A toy robot's left hand must hold a sword or a shield, which a child plugs in and pulls out. Datum is the grip axis, which stands upright across the forearm. The accessory's split peg is 5.9 mm in diameter, and 6.04 mm from 10.1 mm below centre down; its collar rests 12 mm above centre, and barbs 6.7 mm wide spring out from 13.2 mm below. The shield also has a block above 12.15 mm, 7.8 mm thick, reaching 7.85 mm toward the knuckles and 3.95 mm toward the wrist, which must not turn. The forearm's end wall lies 15.5 to 17.1 mm from the axis toward the elbow, with an opening 12.5 by 12.2 mm, and its two halves close round the wrist. A cover closes the back of the hand 11 mm from the axis, on a 2.95 mm peg 5 mm long, 8.4 mm toward the wrist. The toy's 4.6 N may hang from this hand. 100,000 a year.

A solid fist 26 mm wide would sink and cool slowly, so it is a hollow ABS moulding, open at the back of the hand where the cover hides the pocket. It is sprayed metallic grey afterwards.

A side pin forms the 6 mm grip hole right through. The wall below the pocket is about 2.5 mm thick and ends where the barbs spring out. Above, a hollow between thumb and forefinger has its floor at 12 mm for the collar. It is 12.1 mm long, so the shield's 11.8 mm block fits with 0.15 mm at each end and can't turn.

The wrist is an H section, 12 mm square with 1.6 mm walls, which passes the forearm's opening. Its 16 mm square flange, 1.8 mm thick, lies behind the end wall and carries the toy's weight. Square section and square opening also keep the hand from twisting.

A boss with a 3 mm bore takes the cover's peg, and a rib ties it to the wall. Radii of 0.8 mm inside the neck and 0.4 mm under the flange ease the corners that carry load.

CAD program (CadQuery, mm):

```python
"""Fist left. The origin is the centre of the grip; X runs down the grip, Y toward the wrist and Z toward the back of the hand."""

import math
import cadquery as cq

WALL, DRAFT, RIB_DRAFT = 1.6, 1.0, 0.6
COVE, ROOT_R = WALL / 2, WALL / 4  # inside radii: between walls, and at the roots of ribs
REACH = 40  # cutters run out to here, past every wall
FOREARM = 57
WRIST_Y = -41.5
WRIST_W = 12
FIST_HALF, FIST_BACK, FIST_POCKET, FIST_PEG, GRIP_D = 13, 11, 10.6, (0, 8.4), 6
FIST_HOLLOW, HOLLOW_FLOOR = [(-8, -4.5), (-4.5, -9), (4.1, -9), (4.1, 6), (-8, 6)], 12
FINGER = [(-13.6, 0), (-13.1, 6.5), (-11.3, 10.5), (-13, -5), (-11.2, -9.5), (-8, -12.7), (-3.5, -14.2), (7, -14.2), (9, 0), (8, 10.5)]


def tan(degrees):
    return math.tan(math.radians(degrees))


def both(points):
    """Half the corners completed by their mirror image."""
    return points + [(-x, y, z) for x, y, z in points]


def box(x0, x1, y0, y1):
    return [(x0, y0), (x1, y0), (x1, y1), (x0, y1)]


def grown(outline, by):
    """The polygon, given counterclockwise, with every side moved outward."""
    sides = [cq.Vector(b) - cq.Vector(a) for a, b in zip(outline, outline[1:] + outline[:1])]
    normals = [cq.Vector(s.y, -s.x, 0).normalized() for s in sides]
    moved = [cq.Vector(p) + (m + n) * (by / (1 + m.dot(n))) for p, m, n in zip(outline, normals[-1:] + normals, normals)]
    return [(p.x, p.y) for p in moved]


def ring_of(level, normal):
    """The corners of the convex polygon round these points of a plane, in order."""
    ring = [max(level, key=lambda p: (p - level[0]).Length)]
    while True:
        here = ahead = ring[-1]
        for p in level:
            turn = (ahead - here).cross(p - here).dot(normal)
            if turn < -1e-6 or (turn < 1e-6 and (p - here).Length > (ahead - here).Length):
                ahead = p
        if ahead is ring[0]:
            return ring
        ring.append(ahead)


def facets(corners):
    """The faceted body round these corners."""
    points = [cq.Vector(c) for c in corners]
    count = len(points)
    seen, faces = set(), []
    for i in range(count):
        for j in range(i + 1, count):
            for k in range(j + 1, count):
                a = points[i]
                normal = (points[j] - a).cross(points[k] - a)
                if normal.Length < 1e-6:
                    continue
                normal = normal.normalized()
                for out in (normal, normal * -1):
                    # a face has every corner on it or behind it
                    if not all((p - a).dot(out) < 1e-6 for p in points):
                        continue
                    level = tuple(n for n, p in enumerate(points) if (p - a).dot(out) > -1e-6)
                    if level not in seen:
                        seen.add(level)
                        ring = ring_of([points[n] for n in level], out)
                        faces.append(cq.Face.makeFromWires(cq.Wire.makePolygon(ring, close=True)))
    return cq.Solid.makeSolid(cq.Shell.makeShell(faces))


def prism(outline, z0, z1, draft=DRAFT, on="XY"):
    """The convex outline at z0, drawn to z1 and narrowing by the draft."""
    plane = cq.Plane.named(on)
    far = grown(outline, -abs(z1 - z0) * tan(draft))
    return facets([plane.toWorldCoords((x, y, z)) for ring, z in ((outline, z0), (far, z1)) for x, y in ring])


def coved(room):
    """A room with all its corners rounded."""
    inner = min(room.shell([], -COVE, kind="intersection").Shells(), key=lambda s: s.Area())
    core = cq.Solid.makeSolid(inner)
    outer = max(core.shell([], COVE, kind="arc").Shells(), key=lambda s: s.Area())
    return cq.Solid.makeSolid(outer)


def tube(at, d, bore, z0, z1):
    """A drafted boss whose free end is at z0."""
    spread = abs(z1 - z0) * tan(RIB_DRAFT)
    profile = [(bore / 2, z0), (d / 2, z0), (d / 2 + spread, z1), (bore / 2 - spread, z1)]
    return cq.Workplane("XZ").polyline(profile).close().revolve(360, (0, 0, 0), (0, 1, 0)).translate((*at, 0))


def fist_pocket():
    w = FIST_POCKET
    return facets(both([(w + 0.2, -9.2, 13), (w + 0.2, 11.5, 13), (w, -9, -5.5), (w - 0.2, -3.5, -11), (w - 0.2, 6, -11), (w - 0.1, 11.2, -7.5)]))


def make_fist_left():
    pitch, wrist, w = FIST_HALF / 2, FOREARM + WRIST_Y, WRIST_W / 2

    def lean(z):
        return abs(z) * tan(1.5)

    def curl(k, mid):
        # each finger is chamfered, and the outer two are smaller
        return 1 - 0.045 * (1 - k) - 0.04 * (abs(mid) > pitch)

    fingers = [
        facets([
            (mid + s * (pitch / 2 - lean(z) - 0.7 * k), y * (curl(k, mid) if y < 0 else 1), z * (curl(k, mid) if z < 0 else 1))
            for y, z in FINGER for s in (-1, 1) for k in (0, 1)
        ])
        for mid in (-1.5 * pitch, -0.5 * pitch, 0.5 * pitch, 1.5 * pitch)
    ]
    palm = facets(both([(FIST_HALF - 0.3, -11.6, 0), (FIST_HALF + 0.2, -4, 0), (FIST_HALF + 0.2, 10, 0), (10, wrist - 0.2, 0), (12.3, -10.6, FIST_BACK), (12.8, 10.5, FIST_BACK), (10, 13.5, FIST_BACK), (12.4, -10.4, -6.5), (12.3, -4, -12.5), (12.6, 8, -12.5), (9, 14.5, -9)]))
    thumb = facets([(-11, 4.3, 0), (-11, 13, 0), (-15, 5, 0), (-14.6, 11, 0), (-14.4, 5.4, -10), (-14, 10, -10), (-10, 4.8, -14.6), (-10, 10.5, -14), (-14, 5.5, 3), (-13.6, 10.5, 3), (-11, 4.6, 5), (-11, 12, 5)])
    fist = cq.Workplane(obj=palm).union(cq.Workplane().newObject([*fingers, thumb]))

    neck = [box(-w, -w + WALL, 12, wrist + 2.5), box(w - WALL, w, 12, wrist + 2.5)]
    joint = [prism(o, 0, z) for o in neck for z in (-w, w)]
    joint.append(prism(box(-w + 1, w - 1, 12, wrist + 2.5), -0.8, 0.8, 0))
    joint += [prism(box(-8, 8, wrist + 2, wrist + 3.8), 0, z) for z in (-8, 8)]
    fist = fist.union(cq.Workplane().newObject(joint))

    fist = fist.cut(coved(fist_pocket()))
    fist = fist.union(tube(FIST_PEG, 5.4, 3, FIST_BACK - 0.5, -11.5))
    fist = fist.union(prism(box(-2.1, 2.1, FIST_PEG[1] + 1.7, 12.4), FIST_BACK - 0.6, -9, -RIB_DRAFT))

    # The hollow between thumb and forefinger, and the hole through the fist.
    grip = cq.Workplane("YZ", origin=(-REACH, 0, 0)).circle(GRIP_D / 2).extrude(REACH + FIST_HALF + 0.4)
    fist = fist.cut(grip).cut(prism(FIST_HOLLOW, -HOLLOW_FLOOR, -REACH, -DRAFT, "YZ"))

    # within the wrist's neck
    inside = w - WALL + 0.2
    fist = fist.edges(cq.selectors.BoxSelector((-inside, 14, -w + 1), (inside, wrist + 2.5, w - 1))).fillet(COVE)

    def at_root(edge):
        x, y = abs(edge.Center().x), edge.Center().y
        under_flange = abs(x - w) < 0.3 and abs(y - wrist - 2) < 0.3
        along_rib = 2 < x < 2.4 and 11 < y < 11.7 and edge.Length() > 10
        return under_flange or along_rib

    # under its flange, and along the pocket's rib
    return fist.edges().filter(at_root).fillet(ROOT_R)


result = make_fist_left()
```
